Each of a drone's four landing legs, a tube 22 mm outside and 18 mm inside, needs a socket that holds it under the hub's flat lower plate, leaning outward 15.5° from upright; that is 800 sockets a year. From the point where the leg's axis meets the plate's underside, with x outward, the plate has 4.5 mm screw holes at x -3, y ±19.5 and at x -21, y 0, and along the leg its end comes 10 mm down and its 4.5 mm cross hole, parallel to y, 36 mm down. A 2 g landing pushes up the leg with 230 N, the tank hung on the legs pulls down with about 145 N in flight, and spray and mud get everywhere.

The two loads go different ways. On landing the leg's end stands on a ledge in the socket, so the push bypasses the bolt. In flight an M4 cross bolt carries 145 N, only 145 / (4 x 2 x 2) = 9 MPa on the tube's walls.

I mill it from 6061-T6 along the leg's axis, with the mouth up, so the bore is straight in the machine. Only the top is faced and tapped on an angle plate at 15.5°.

The bore is 22.1 mm and takes 38 mm of the leg. Round it the 28 mm barrel has nearly 3 mm of wall. The slanted top makes the flange a wedge, almost 14 mm deep at the inner screw but only about 4 mm at the outer edge. The M4 threads therefore sit beside and inboard of the leg, where there is depth for them. The flange's corners are rounded to 16 mm round the three screws.

The part in CadQuery (millimetres):

```python
"""Leg socket. Built along the leg; its top is cut at the leg's lean"""

import cadquery as cq

CLEAR = {3: 3.4, 4: 4.5, 5: 5.5, 6: 6.6}  # ISO 273 clearance holes
LEAD_IN = 0.5
LEG_SEAT = 22.1
LEG_LEAN = 15.5
LEG_SOCKET_D, LEG_SOCKET_L, LEG_FLANGE_Z, LEG_FLOOR_Z, LEG_SOCKET_HOLE, LEG_BOLT_Z = 28, 48, 8, 10, 14, -36
LEG_SCREWS, LEG_LOBE_R = [(-3, 19.5), (-3, -19.5), (-21, 0)], 7

UNLEAN = cq.Plane(cq.Location((0, 0, 0), (0, 1, 0), LEG_LEAN))  # the lower plate's underside, seen from a leg

flange = (
    cq.Workplane("XY", origin=(-LEG_LOBE_R, 0, -LEG_FLANGE_Z))
    .rect(LEG_SOCKET_D + 2 * LEG_LOBE_R + 2, 2 * (LEG_SCREWS[0][1] + LEG_LOBE_R) - 2)
    .extrude(3 * LEG_FLANGE_Z)
    .edges("|Z")
    .fillet(2 * LEG_LOBE_R + 2)
    .cut(cq.Workplane(UNLEAN).rect(5 * LEG_SOCKET_D, 5 * LEG_SOCKET_D).extrude(5 * LEG_FLANGE_Z))
)
barrel = (
    cq.Workplane("XY", origin=(0, 0, -LEG_SOCKET_L))
    .circle(LEG_SOCKET_D / 2)
    .extrude(LEG_SOCKET_L - LEG_FLANGE_Z)
)
bore = (
    cq.Workplane("XZ")
    .polyline([(0, LEG_FLANGE_Z), (LEG_SOCKET_HOLE / 2, LEG_FLANGE_Z), (LEG_SOCKET_HOLE / 2, -LEG_FLOOR_Z), (LEG_SEAT / 2, -LEG_FLOOR_Z),
               (LEG_SEAT / 2, LEAD_IN - LEG_SOCKET_L),
               (LEG_SEAT / 2 + LEAD_IN, -LEG_SOCKET_L), (0, -LEG_SOCKET_L)])
    .close()
    .revolve(360, (0, 0, 0), (0, 1, 0))
)
screws = cq.Workplane(UNLEAN).pushPoints(LEG_SCREWS).circle(2).extrude(-2.5 * LEG_FLANGE_Z)
bolt = cq.Workplane("XZ").center(0, LEG_BOLT_Z).circle(CLEAR[4] / 2).extrude(LEG_SOCKET_D, both=True)

result = flange.union(barrel).cut(bore).cut(screws).cut(bolt)
```
